- The forearm of a wearable robot arm has an outer plate on the elbow servo's horn. This part joins that plate to the idler on the servo's back.
- Datum: elbow axis y; x along the forearm, z across it.
- Plate: 50 mm wide, inner face at y = -61, with an open window from x = 57 to 128, 28 mm wide. Four 3 mm screws at x = 51 and 132, z = ±20.
- Idler: face at y = -9.8, 26 mm across, with a 10 mm pilot and M2.5 threads on a 22 mm circle.
- Upper arm between them: 50 mm wide, inner face at y = -12, round end 28 mm past the axis. The forearm bends from 0 (straight) to 115°, toward its +z side.
- Stop: a 6 mm dowel on the upper arm's middle line, 21 mm past the axis, reaches y = -5. It must stop the bend 2° past each end, with 505 N.
- The palm begins at x = 165.
- Knock: 38 N sideways, 415 mm out.
- Two a year.

The part has to pass round the upper arm. A block 50 mm wide starts 46 mm from the axis, which leaves about 4.6 mm beside the upper arm at the 117° stop. From it a cheek 9 mm thick runs back to the idler, 1 mm clear of the upper arm.

The knock gives 38 × 0.415 = 15.8 N m. Over the 49 mm between horn and idler that is about 320 N along the cheek. It prints lying on the cheek, so the beads run along it; the nose needs support there. PETG suits a part that is screwed to a warm servo.

The dowel runs in a blind groove, 6.8 mm wide and 6.4 mm deep, whose ends are the stops. At 505 N the dowel presses with 505 / (6 × 6) = 14 MPa.

The plate's window goes on through the block. Pockets that open toward the plate save weight, and the nose slopes down before the palm.

The model, in build123d:

```python
"""Forearm block. The black block, whose cheek reaches round to the elbow servo's idler."""

import math
from build123d import *

BEND_RANGE = (0, 115)
OVERRUN = 2  # hard stops beyond the ranges
SERVO_H = 44
HORN_D = 26
HORN_PROUD = 2.6
HORN_CIRCLE = 22
HORN_HOLES = 8
HORN_PILOT = 10
M25_CLEAR = 2.9
PILOT_BORE = HORN_PILOT + 0.4  # printed, over the pilot of a horn or idler
PILOT = 2.4
PINHOLE, PINHOLE_DEEP = 1.5, 3  # in the links' flanks
LEAD_IN = 0.5
SKIN = 2.5  # round the rooms and pockets that lighten the links
FACE = -72
PLATE = 11
HORN_BOSS = 2
PLATE_BACK = FACE + PLATE
HORN_Y = PLATE_BACK + HORN_BOSS
CASE_Y = HORN_Y + HORN_PROUD
IDLER_Y = CASE_Y + SERVO_H + HORN_PROUD
RED_FACE, RED_BACK = -40, -12
GAP = 1
LINK_W = 50
IDLER_SEAT = HORN_D + 0.6
PEG_D, PEG_L, PEG_R, PEG_PLAY = 6, 35, 21, 0.4  # the elbow's hard stop: a dowel below the axis, in a groove of the forearm's cheek
FORE_WINDOW_W = 28
FORE_WINDOW = (57, 128)
BLOCK_SCREWS = [(x, z) for x in (51, 132) for z in (-20, 20)]
BLOCK_FROM, BLOCK_BACK, CHEEK_D, CHEEK_BLEND = 46, -2, 58, 4
BLOCK_NOSE = [(88, BLOCK_BACK), (117, -11), (136, -26), (151, -40), (157, -52), (156, PLATE_BACK)]
BLOCK_POCKETS, NOSE_POCKET = [(57, 90), (92, 125)], (131, 160)  # under the forearm plate
BLOCK_PINHOLES = [(x, y) for x in (61, 101) for y in (-55, -23)]
Y = Vector(0, 1, 0)
Z = Vector(0, 0, 1)
DOWN = (Align.CENTER, Align.CENTER, Align.MAX)


def layer(y):
    """The sketch plane (x, z) at y."""
    return Plane.XZ.offset(-y)


def facing(point, way):
    """The place of a hole's mouth or a screw's head; way points out of the work."""
    return Location(Plane(point, z_dir=way))


def on_layer(spots, y, way):
    return [facing((x, y, z), way) for x, z in spots]


def polar(radius, angle):
    return radius * math.cos(math.radians(angle)), radius * math.sin(math.radians(angle))


def horn_circle():
    return [polar(HORN_CIRCLE / 2, k * 360 / HORN_HOLES) for k in range(HORN_HOLES)]


def bore(places, d, depth):
    with Locations(*places):
        Cylinder(d / 2, depth, align=DOWN, mode=Mode.SUBTRACT)


def lead_in(places, d):
    with Locations(*places):
        Cone(d / 2, d / 2 + LEAD_IN, LEAD_IN, align=DOWN, mode=Mode.SUBTRACT)


def paddle(d, length, blend, angle=0, end_r=0):
    """A disc with a strip of the links' width, blended into it."""
    with BuildSketch() as outline:
        Circle(d / 2)
        Rectangle(length, LINK_W, align=(Align.MIN, Align.CENTER))
        fillet([v for v in outline.vertices() if 0 < v.X < d / 2], blend)
        if end_r:
            fillet(outline.vertices().group_by(Axis.X)[-1], end_r)
    return outline.sketch.rotate(Axis.Z, angle)


def idler_seat(back):
    """A link's recess for an idler, with the bore for its pilot and four screw holes."""
    bore(on_layer([(0, 0)], RED_BACK + GAP, -Y), IDLER_SEAT, IDLER_Y - RED_BACK - GAP)
    bore(on_layer([(0, 0)], back, Y), PILOT_BORE, back - IDLER_Y)
    lead_in(on_layer([(0, 0)], IDLER_Y, -Y), PILOT_BORE)
    bore(on_layer(horn_circle()[1::2], back, Y), M25_CLEAR, back - IDLER_Y)


def fore_window():
    with BuildSketch() as window:
        with Locations((sum(FORE_WINDOW) / 2, 0)):
            RectangleRounded(FORE_WINDOW[1] - FORE_WINDOW[0], FORE_WINDOW_W, 2)
    return window.sketch


def block_profile():
    with BuildSketch() as profile:
        with BuildLine():
            Spline(*BLOCK_NOSE, tangents=[(1, 0), (-0.4, -1)])
            Polyline(BLOCK_NOSE[-1], (BLOCK_FROM, PLATE_BACK), (BLOCK_FROM, BLOCK_BACK), BLOCK_NOSE[0])
        make_face()
    return profile.sketch


def block_pockets():
    """They follow the block's back, and open toward the forearm plate."""
    rib = (LINK_W - FORE_WINDOW_W) / 2
    with BuildPart() as pockets:
        extrude(Pos(-SKIN - 1, -SKIN) * block_profile(), LINK_W / 2, both=True)
        with BuildSketch(layer(FACE)):
            for start, end in BLOCK_POCKETS:
                with Locations(*[((start + end) / 2, s * (LINK_W - rib) / 2) for s in (-1, 1)]):
                    RectangleRounded(end - start, rib - 2 * SKIN, 1)
            with Locations((sum(NOSE_POCKET) / 2, 0)):
                RectangleRounded(NOSE_POCKET[1] - NOSE_POCKET[0], FORE_WINDOW_W, 2)
        extrude(amount=-FACE, dir=Y, mode=Mode.INTERSECT)
    return pockets.part


def peg_groove():
    """What the upper arm's dowel sweeps between the hard stops."""
    beyond = OVERRUN - math.degrees(PEG_PLAY / PEG_R)
    with BuildSketch() as groove:
        with BuildLine(mode=Mode.PRIVATE):
            path = CenterArc((0, 0), PEG_R, -BEND_RANGE[1] - beyond, BEND_RANGE[1] - BEND_RANGE[0] + 2 * beyond)
        SlotArc(path, PEG_D + 2 * PEG_PLAY)
    return groove.sketch


cheek = RED_BACK + GAP
with BuildPart() as part:
    extrude(block_profile(), LINK_W / 2, both=True)
    add(block_pockets(), mode=Mode.SUBTRACT)
    extrude(layer(cheek) * paddle(CHEEK_D, BLOCK_FROM, 40), BLOCK_BACK - cheek, dir=Y)
    fillet(part.edges().filter_by(Axis.Z).sort_by_distance((BLOCK_FROM, cheek, 0))[0], CHEEK_BLEND)
    extrude(layer(cheek) * peg_groove(), RED_FACE + PEG_L + PEG_PLAY - cheek, dir=Y, mode=Mode.SUBTRACT)
    extrude(layer(PLATE_BACK) * fore_window(), BLOCK_BACK - PLATE_BACK, dir=Y, mode=Mode.SUBTRACT)
    idler_seat(BLOCK_BACK)
    bore(on_layer(BLOCK_SCREWS, PLATE_BACK, -Y), PILOT, 14)
    bore([facing((x, y, -LINK_W / 2), -Z) for x, y in BLOCK_PINHOLES], PINHOLE, PINHOLE_DEEP)

result = part.part
```
